The frame is the body of a towed-log register. Datum: spindle axis and aft shoulder; x across, y forward, z up, in mm.

- Cap: 43 bore, slides on from aft to the shoulder; two M4 side screws at y -7.5. It pulls aft with 400 N.
- Pivot screws, M5 x 0.5, take that pull: y 39, z 0, seats at x ±26.5.
- Worm bush: 10 diameter, on the axis, flange seat at y -2, oiled from above at y 4.
- Top plate on z 10: M4 at (±17, 5), (0, 167.5); 2 mm pins at (11.5, 5), (0, 161.5).
- Lower plate, 30 wide, y 15 to 151, underside z -9.9: M4 at (-6, 50), (-6, 133); 3 mm pins at (6, 50), (6, 133).
- Wheels of 37.4 diameter at y 40 and 61.5.
- A bail passes at x ±27.5 and y 186.

Spray comes from below. It also hangs nose up. 600 a year.

The frame has to hold two plates, a bush and a cap in line, and shield the wheels from below. At 600 a year I sand cast it in brass from a match plate and machine only the seats. A sand core forms the hollow, because it runs on under the boss of the screw at y 167.5, where a pattern would not draw.

It is a round-nosed trough with a half-round underside of 23 mm radius. The inside radius is 20 mm, which leaves 1.3 mm round the largest wheels. The wall is 3 mm, thinning to 2.5 mm at the deck because both faces have draft.

Aft, a solid bulkhead takes the worm bush and the corner screws. The spigot is 42.95 mm across and 12 mm long. Its 34 mm bore opens the way to the bush's flange seat and leaves 4.5 mm for the cap screws' threads.

Round bosses carry the pivot screws out to their seats and give each 6.5 mm of thread. Two cast pads carry the lower plate. Three 3 mm holes drain the floor; one lies just ahead of the bulkhead, where water would stand when the frame hangs nose up.

The part in FreeCAD (millimetres):

```python
"""Frame."""

import FreeCAD as App
import Part
from FreeCAD import Vector
from math import radians, tan

RUN = 0.05
DRAFT = 1.5
SHEET = 1.9
SCREW = 4
PIN = 3
FRAME_R, NOSE_Y = 23, 156.5
WALL, DECK, BULKHEAD, CAST_FILLET = 3, 10, 9.5, 2
SPIGOT_D, SPIGOT_EDGE, SPIGOT_L, SPIGOT_BORE, SPIGOT_FLOOR = 43, 0.5, 12, 34, -2
PIVOT_Y, BOSS_D, BOSS_X = 39, 15.5, 26.5
NOSE_BOSS_W, NOSE_BOSS_Y, NOSE_BOSS_Z = 9, 162.5, -4
FLOOR = -8  # upper face of the lower plate
PADS_Y, PAD_L, PAD_W, PAD_HOLE_X = (50, 133), 20, 9, 6
DECK_TAP, PAD_TAP, DOWEL_L = 9.5, 8, 8
DRAIN_D, DRAINS_Y = 3, (14, 60, 143)  # ahead of the bulkhead and of each pad
CORNER_SCREWS = [(-17, 5), (17, 5)]
STEADY_D, STEADY_PINS = 2, [(11.5, 5), (0, 161.5)]  # they locate the top plate
NOSE_LUG_Y = 167.5
OIL_Y = 4
OIL_D = 3
TRUNNION_THREAD = 5
CAP_SCREW_Y = -7.5
WORM_BUSH_D = 10

X, Y, Z = Vector(1, 0, 0), Vector(0, 1, 0), Vector(0, 0, 1)


def slot(length, width, z):
    """Wire of a slot along X, centred on the Z axis."""
    r = width / 2
    c = length / 2 - r
    return Part.Wire([
        Part.LineSegment(Vector(-c, r, z), Vector(c, r, z)).toShape(),
        Part.Arc(Vector(c, r, z), Vector(c + r, 0, z), Vector(c, -r, z)).toShape(),
        Part.LineSegment(Vector(c, -r, z), Vector(-c, -r, z)).toShape(),
        Part.Arc(Vector(-c, -r, z), Vector(-c - r, 0, z), Vector(-c, r, z)).toShape(),
    ])


def trough(radius, lean, top):
    """Half round under the axis, with leaning sides above it and a round nose."""
    side = radius + top * tan(radians(lean))
    left, right = Vector(-radius, 0, 0), Vector(radius, 0, 0)
    top_left, top_right = Vector(-side, 0, top), Vector(side, 0, top)
    bottom, top_mid = Vector(0, 0, -radius), Vector(0, 0, top)

    section = Part.Wire([
        Part.LineSegment(left, top_left).toShape(),
        Part.LineSegment(top_left, top_right).toShape(),
        Part.LineSegment(top_right, right).toShape(),
        Part.Arc(right, bottom, left).toShape(),
    ])
    body = Part.Face(section).extrude(Y * NOSE_Y)

    on_arc = Vector(radius * 0.5**0.5, 0, -radius * 0.5**0.5)
    half = Part.Wire([
        Part.Arc(bottom, on_arc, right).toShape(),
        Part.LineSegment(right, top_right).toShape(),
        Part.LineSegment(top_right, top_mid).toShape(),
        Part.LineSegment(top_mid, bottom).toShape(),
    ])
    nose = Part.Face(half).revolve(Vector(0, 0, 0), Z, 180).translated(Y * NOSE_Y)
    return body.fuse(nose).removeSplitter()


def frame_room(top=DECK + 5):
    """The hollow of the trough, round the two pads and the boss of the nose screw."""
    slope = tan(radians(DRAFT))
    nose_boss = Part.Face(
        slot(2 * (NOSE_Y + FRAME_R - NOSE_BOSS_Y) + NOSE_BOSS_W, NOSE_BOSS_W, NOSE_BOSS_Z)
    ).extrude(Z * (2 * FRAME_R))
    nose_boss = nose_boss.rotated(Vector(0, 0, 0), Z, 90).translated(Y * (NOSE_Y + FRAME_R))
    nose_boss = nose_boss.makeFillet(
        3, [e for e in nose_boss.Edges if e.CenterOfMass.z < NOSE_BOSS_Z + 1]
    )

    x = -2 * FRAME_R
    bulkhead = Part.Face(Part.makePolygon([
        Vector(x, -FRAME_R, -FRAME_R),
        Vector(x, BULKHEAD + FRAME_R * slope, -FRAME_R),
        Vector(x, BULKHEAD - FRAME_R * slope, FRAME_R),
        Vector(x, -FRAME_R, FRAME_R),
        Vector(x, -FRAME_R, -FRAME_R),
    ])).extrude(X * (4 * FRAME_R))
    room = trough(FRAME_R - WALL, DRAFT, top).cut(bulkhead)
    end = min(room.Faces, key=lambda f: f.CenterOfMass.y)
    room = room.makeFillet(CAST_FILLET, [e for e in end.Edges if e.CenterOfMass.z < top - 1])

    spread = 2 * FRAME_R * slope
    pad = Part.makeLoft(
        [
            slot(PAD_L + spread, PAD_W + spread, FLOOR - SHEET - FRAME_R),
            slot(PAD_L, PAD_W, FLOOR - SHEET),
        ],
        True,
        True,
    )
    for y in PADS_Y:
        room = room.cut(pad.translated(Y * y))
    # the feet of the pads
    feet = [
        e
        for e in room.Edges
        if e.CenterOfMass.z < FLOOR - SHEET - 6
        and any(abs(e.CenterOfMass.y - y) < PAD_W for y in PADS_Y)
    ]
    room = room.makeFillet(CAST_FILLET, feet)
    return room.cut(nose_boss)


def frame_outside():
    boss = Part.makeCylinder(BOSS_D / 2, 2 * BOSS_X, Vector(0, 0, -BOSS_X))
    boss = boss.rotated(Vector(0, 0, 0), Y, 90).translated(Y * PIVOT_Y)
    outside = trough(FRAME_R, -DRAFT, DECK).fuse(boss)
    edges = [
        e
        for e in outside.Edges
        if abs(e.CenterOfMass.x) < BOSS_X - 1
        and abs(e.CenterOfMass.y - PIVOT_Y) < BOSS_D / 2
        and not isinstance(e.Curve, Part.Line)
    ]
    return outside.makeFillet(1.5, edges)


spigot = Part.makeCylinder((SPIGOT_D - RUN) / 2, SPIGOT_L, Vector(0, 0, 0), -Y)
spigot = spigot.makeChamfer(SPIGOT_EDGE, [min(spigot.Edges, key=lambda e: e.CenterOfMass.y)])

part = frame_outside().cut(frame_room()).fuse(spigot)

holes = [
    Part.makeCylinder(SPIGOT_BORE / 2, SPIGOT_L + SPIGOT_FLOOR, Vector(0, -SPIGOT_L, 0), Y),
    Part.makeCylinder(WORM_BUSH_D / 2, SPIGOT_L + BULKHEAD + 1, Vector(0, -SPIGOT_L, 0), Y),
    Part.makeCylinder(SCREW / 2, SPIGOT_D, Vector(-SPIGOT_D / 2, CAP_SCREW_Y, 0), X),
    Part.makeCylinder(TRUNNION_THREAD / 2, 2 * BOSS_X, Vector(-BOSS_X, PIVOT_Y, 0), X),
]
for x, y in [*CORNER_SCREWS, (0, NOSE_LUG_Y)]:
    holes.append(Part.makeCylinder(SCREW / 2, DECK_TAP, Vector(x, y, DECK), -Z))
for x, y in STEADY_PINS:
    holes.append(Part.makeCylinder(STEADY_D / 2, DOWEL_L, Vector(x, y, DECK), -Z))
holes.append(Part.makeCylinder(OIL_D / 2, DECK, Vector(0, OIL_Y, DECK), -Z))
for y in PADS_Y:
    holes.append(Part.makeCylinder(SCREW / 2, PAD_TAP, Vector(-PAD_HOLE_X, y, FLOOR - SHEET), -Z))
    holes.append(Part.makeCylinder(PIN / 2, DOWEL_L, Vector(PAD_HOLE_X, y, FLOOR - SHEET), -Z))
for y in DRAINS_Y:
    holes.append(Part.makeCylinder(DRAIN_D / 2, 4 * WALL, Vector(0, y, -FRAME_R - 2 * WALL)))

for hole in holes:
    part = part.cut(hole)

result = part
Part.show(result)
```
